This cover closes a micro servo's gear room, guides its output and hangs it in a helicopter frame. Heights are from the 19.8 × 8.4 mm deck it stands on, x from the deck's middle toward the motor. The output's 4.0 mm journal (34 N sideways) is at x −5.75; its 6.76 mm wheel ends at 6.25 and its 4.6 mm collar at 7.72. A 30° lug beside the collar, 3.25 mm in radius and pointing to −x, must stop 70° each way. Gear pins of 0.8 mm end at 7.45 (x −1.35, 22 N) and 5.2 (x 2.73); the gear on the second is held down at 1.93. Other wheels reach 6.82 mm across and end at 3.4 or lower. The long pin also carries a 3.26 mm pinion that ends at 6.3; the motor's pinion, at x 5.88, ends at 3.5 and is kept on its shaft by the roof. The deck has 0.7 mm holes at x −3.5 and 3.9, y ±3.3. Screws of 0.9 mm rise 2.5 mm at (±8.85, ±3.2). Both frame ends take 1.3 × 1.1 mm pegs at y ±2.05, height 2.2. Yearly need: 60,000.

Pegs, bearing, stops and pin sockets all belong to one shell, so I mould it in nylon. The side walls and the roof are 0.6 mm, which leaves a room 7.2 mm wide, 0.17 mm clear of the largest wheel on each side. The tower's wall is 0.48 mm, and below the pegs the end wall thins to 0.41 mm at the output end. Unfilled PA6 flows into such walls more easily than a filled grade.

The room is round at the output end, which frees the corners for screw bosses. A tower 7.95 mm across holds the output in a 4.03 mm bore; 34 N on 4 × 0.9 mm is 9 MPa. Two ribs inside it stop the lug. The long pin has about 1.0 mm of socket, so 22 N makes 27 MPa.

Four 0.7 mm dowels keep these bores over the deck. A post under the roof holds the short pin's gear down. At both ends the parting line steps up to the pegs' centres, so the tool opens without slides.

The model, in CadQuery:

```python
"""Top cover. z = 0 is the rim that stands on the deck.
CASE_H and the constants ending in _Z count from the servo's underside, 14.5 lower."""

import math
import cadquery as cq

CASE_L, CASE_W, CASE_H = 19.8, 8.4, 23.3
CORNER_R, EDGE_R, BLEND_R = 0.5, 0.12, 0.12
DRAFT = 0.5
DECK_Z = 14.5
ROOF_Z = 19.0
LEAD_IN = 0.1
MESH_CENTRES = (3.15, 4.08, 4.4, 4.4, 4.4)
OUTPUT_X = -5.75
PIN_A_X = OUTPUT_X + MESH_CENTRES[4]
PIN_B_X = PIN_A_X + MESH_CENTRES[1]
TRAVEL = 70  # each way to the stops; the controller uses 60 of it
GEAR_GAP = 0.15
END_PLAY = 0.08
HUB_H = 0.05
PAD_H = 0.1
FACE_1, FACE_2, FACE_3, FACE_4, FACE_OUT = 0.8, 0.8, 0.8, 1.4, 2.7
GEAR_2_Z = DECK_Z + PAD_H
GEAR_3_Z = GEAR_2_Z + FACE_2 + GEAR_GAP
GEAR_4_Z = GEAR_3_Z + FACE_3 + GEAR_GAP
OUTPUT_Z = GEAR_4_Z + FACE_4 + GEAR_GAP
GEAR_1_Z = GEAR_3_Z + FACE_1  # its back; its pinion points down
GEAR_CEILING_Z = OUTPUT_Z + FACE_OUT + HUB_H + END_PLAY
PIN_D = 0.8
PIN_A_L, PIN_A_Z = 10, 11.95  # stall bears on its 1.0 of seat in the cover with 27 MPa
PIN_B_L, PIN_B_Z = 6, 13.7
TOWER_RUN = 0.03
PLAY = 0.05
JOURNAL_D = 4.0
COLLAR_D = 4.6
LUG_ANGLE = 30
TOP_WALL = 0.6
TOWER_D, TOWER_EDGE_R = 7.95, 0.3
TOWER_ROOM_D, TOWER_CEILING_Z, STOP_ANGLE = 7.0, 22.3, 30
BOSS_D, BOSS_Z, BOSS_EDGE_R = 4.55, 21.8, 0.15
BOSS_ROOM_D = 3.5
PIP_A_D, PIP_A_Z, PIP_B_D, PIP_B_Z = 1.6, 22.25, 1.7, 20.1
PIP_A_EDGE_R, PIP_A_BLEND_R = 0.2, 0.7  # it runs out into the tower
DIMPLE_X, DIMPLE_D, DIMPLE_DEPTH, GATE_PIP_D = 6.35, 1.7, 0.2, 0.7
PEG_D, PEG_L, PEG_PITCH, PEG_Z = 1.3, 1.1, 4.1, 16.7
PANEL_W, PANEL_SLANT, PANEL_DEPTH = 7.2, 7, 0.12  # where the parting steps up to the pegs
DOWEL_X, DOWEL_Y, DOWEL_D, DOWEL_L, DOWEL_RIB_W = (-3.5, 3.9), 3.3, 0.7, 0.7, 0.85  # the first pair keeps tower and pin A over their seats
KEEPER_X, KEEPER_L, KEEPER_W = 0.65, 0.6, 1.2  # post that holds gear 1 down, clear of the mouth of pin B's socket
SCREW_PITCH_X, SCREW_PITCH_Y = 17.7, 6.4
SCREW_D = 0.9
SCREW_THREAD_PITCH = 0.3
SCREW_PILOT_D = 0.7
SCREW_PILOT_DEPTH = 3.2
SCREW_BOSS_D = 1.9


def polar(radius, angle):
    return (radius * math.cos(math.radians(angle)), radius * math.sin(math.radians(angle)))


def level(z, x=0):
    return cq.Workplane("XY", origin=(x, 0, z))


def dowel_places(y):
    return [(x, side * y) for x in DOWEL_X for side in (-1, 1)]


def cone(bottom_r, top_r, height, x, z):
    return cq.Workplane(obj=cq.Solid.makeCone(bottom_r, top_r, height, cq.Vector(x, 0, z)))


def sector(inner, outer, start, end, height):
    """Part of a ring between two angles."""
    middle = (start + end) / 2
    return (
        cq.Workplane("XY")
        .moveTo(*polar(inner, start))
        .threePointArc(polar(inner, middle), polar(inner, end))
        .lineTo(*polar(outer, end))
        .threePointArc(polar(outer, middle), polar(outer, start))
        .close()
        .extrude(height)
    )


def stud(diameter, height, edge_r):
    """A drafted round boss on z = 0, with a rounded top edge and a blend at its foot."""
    foot, top = diameter / 2 + BLEND_R, diameter / 2 - height * math.tan(math.radians(DRAFT))
    return (
        cq.Workplane("XZ")
        .moveTo(diameter / 2, BLEND_R)
        .lineTo(top, height)
        .lineTo(0, height)
        .lineTo(0, -BLEND_R)
        .lineTo(foot, -BLEND_R)
        .lineTo(foot, 0)
        .radiusArc((diameter / 2, BLEND_R), 1.2 * BLEND_R)
        .close()
        .revolve(360, (0, 0, 0), (0, 1, 0))
        .faces(">Z")
        .edges()
        .fillet(edge_r)
    )


roof, ceiling, gear_ceiling = ROOF_Z - DECK_Z, ROOF_Z - DECK_Z - TOP_WALL, GEAR_CEILING_Z - DECK_Z
room_w, peg_z, bore = CASE_W - 2 * TOP_WALL, PEG_Z - DECK_Z, JOURNAL_D + TOWER_RUN
cover = (
    cq.Workplane("XY")
    .placeSketch(cq.Sketch().rect(CASE_L, CASE_W).vertices().fillet(CORNER_R))
    .extrude(roof, taper=DRAFT)
    .faces(">Z")
    .edges()
    .fillet(EDGE_R)
)

# Tower, boss and the pips over the gear pins
for x, d, top, edge in (
    (PIN_B_X, PIP_B_D, PIP_B_Z, BOSS_EDGE_R),
    (PIN_A_X, BOSS_D, BOSS_Z, BOSS_EDGE_R),
    (OUTPUT_X, TOWER_D, CASE_H, TOWER_EDGE_R),
):
    cover = cover.union(stud(d, top - ROOF_Z, edge).translate((x, 0, roof)))
drop = (
    cq.Sketch()
    .push([(PIN_A_X, 0)])
    .circle(PIP_A_D / 2)
    .reset()
    .push([(OUTPUT_X, 0)])
    .circle(TOWER_D / 2 - BLEND_R)
    .reset()
    .clean()
    .vertices(">Y or <Y")
    .fillet(PIP_A_BLEND_R)
    .reset()
)
pip = level(BOSS_Z - DECK_Z).placeSketch(drop).extrude(PIP_A_Z - BOSS_Z)
cover = cover.union(pip.faces(">Z").edges().fillet(PIP_A_EDGE_R))

# Parting panels and mounting pegs at both ends
panel_top_w = PANEL_W - 2 * peg_z * math.tan(math.radians(PANEL_SLANT))
panel = (
    cq.Workplane("YZ")
    .polyline([(-PANEL_W / 2, 0), (PANEL_W / 2, 0), (panel_top_w / 2, peg_z), (-panel_top_w / 2, peg_z)])
    .close()
    .extrude(CASE_L, both=True)
)
panel_x = CASE_L / 2 - PANEL_DEPTH
panel_foot_x = panel_x - peg_z * math.tan(math.radians(DRAFT))
for side in (-1, 1):
    recess = (
        cq.Workplane("XZ")
        .polyline([(side * panel_foot_x, 0), (side * panel_x, peg_z), (side * CASE_L, peg_z), (side * CASE_L, 0)])
        .close()
        .extrude(CASE_W, both=True)
        .intersect(panel)
    )
    pegs = (
        cq.Workplane("YZ", origin=(side * (CASE_L / 2 - TOP_WALL / 2), 0, peg_z))
        .rarray(PEG_PITCH, 1, 2, 1)
        .circle(PEG_D / 2)
        .extrude(side * (PEG_L + TOP_WALL / 2))
        .faces(">X" if side > 0 else "<X")
        .edges()
        .fillet(BOSS_EDGE_R)
    )
    cover = cover.cut(recess).union(pegs)

# Gear room, round at the output end so that the corners take screws
room = (
    cq.Workplane("XY")
    .moveTo(OUTPUT_X, -room_w / 2)
    .lineTo(CASE_L / 2 - TOP_WALL, -room_w / 2)
    .lineTo(CASE_L / 2 - TOP_WALL, room_w / 2)
    .lineTo(OUTPUT_X, room_w / 2)
    .threePointArc((OUTPUT_X - room_w / 2, 0), (OUTPUT_X, -room_w / 2))
    .close()
    .extrude(ceiling, taper=DRAFT)
    .faces(">Z")
    .edges()
    .fillet(LEAD_IN)
)
cover = cover.cut(room)
for x, d, top in ((OUTPUT_X, TOWER_ROOM_D, TOWER_CEILING_Z - DECK_Z), (PIN_A_X, BOSS_ROOM_D, gear_ceiling)):
    room = level(ceiling, x).circle(d / 2).extrude(top - ceiling, taper=DRAFT)
    cover = cover.cut(room.faces(">Z").edges().fillet(BOSS_EDGE_R))

# Stops for the output gear's lug
stop = 180 - TRAVEL - LUG_ANGLE / 2
for start in (stop - STOP_ANGLE, -stop):
    rib = sector(
        COLLAR_D / 2 + GEAR_GAP,
        (TOWER_ROOM_D + TOP_WALL) / 2,
        start,
        start + STOP_ANGLE,
        TOWER_CEILING_Z - GEAR_CEILING_Z,
    )
    cover = cover.union(rib.translate((OUTPUT_X, 0, gear_ceiling + END_PLAY)))

# Screw bosses, dowels and the keeper of gear 1
bosses = (
    level(ceiling)
    .pushPoints([(SCREW_PITCH_X / 2, side * SCREW_PITCH_Y / 2) for side in (-1, 1)])
    .circle(SCREW_BOSS_D / 2)
    .pushPoints(dowel_places(DOWEL_Y + TOP_WALL / 4))
    .slot2D(TOP_WALL / 2 + DOWEL_RIB_W, DOWEL_RIB_W, 90)
    .extrude(-ceiling, taper=DRAFT)
)
dowels = (
    cq.Workplane("XY")
    .pushPoints(dowel_places(DOWEL_Y))
    .circle(DOWEL_D / 2)
    .extrude(-DOWEL_L)
    .faces("<Z")
    .edges()
    .chamfer(LEAD_IN)
)
keeper = (
    level(ceiling, PIN_B_X + KEEPER_X + KEEPER_L / 2)
    .rect(KEEPER_L, KEEPER_W)
    .extrude(GEAR_1_Z + END_PLAY - DECK_Z - ceiling, taper=DRAFT)
)
cover = cover.union(bosses).union(dowels).union(keeper)

# Output bearing, pin sockets and pilot holes
cover = cover.cut(level(TOWER_CEILING_Z - DECK_Z, OUTPUT_X).circle(bore / 2).extrude(CASE_H - TOWER_CEILING_Z))
cover = cover.cut(cone(bore / 2 + LEAD_IN, bore / 2, LEAD_IN, OUTPUT_X, TOWER_CEILING_Z - DECK_Z))
for x, lead_in, mouth, end in (
    (PIN_A_X, LEAD_IN / 2, gear_ceiling, PIN_A_Z + PIN_A_L),
    (PIN_B_X, 2 * LEAD_IN, ceiling, PIN_B_Z + PIN_B_L),
):
    # the pins push in, size for size
    socket = cq.Workplane(cq.Plane((x, 0, mouth), (1, 0, 0), (0, 0, -1)))
    cover = cover.copyWorkplane(socket).cskHole(PIN_D, PIN_D + 2 * lead_in, 90, end + PLAY - DECK_Z - mouth)
pilot = (
    cq.Workplane("XZ")
    .polyline([
        (0, 0),
        (SCREW_D / 2, 0),
        (SCREW_PILOT_D / 2, SCREW_THREAD_PITCH),
        (SCREW_PILOT_D / 2, SCREW_PILOT_DEPTH),
        (0, SCREW_PILOT_DEPTH),
    ])
    .close()
    .revolve(360, (0, 0, 0), (0, 1, 0))
)
for x in (-SCREW_PITCH_X / 2, SCREW_PITCH_X / 2):
    for y in (-SCREW_PITCH_Y / 2, SCREW_PITCH_Y / 2):
        cover = cover.cut(pilot.translate((x, y, 0)))

cover = (
    cover.union(cone(DIMPLE_D / 2, DIMPLE_D / 2 + DIMPLE_DEPTH, DIMPLE_DEPTH, DIMPLE_X, ceiling - DIMPLE_DEPTH))
    .cut(cone(DIMPLE_D / 2 - DIMPLE_DEPTH, DIMPLE_D / 2, DIMPLE_DEPTH, DIMPLE_X, roof - DIMPLE_DEPTH))
    .union(cone(GATE_PIP_D / 2, GATE_PIP_D / 4, DIMPLE_DEPTH, DIMPLE_X, roof - DIMPLE_DEPTH))
)

result = cover
```
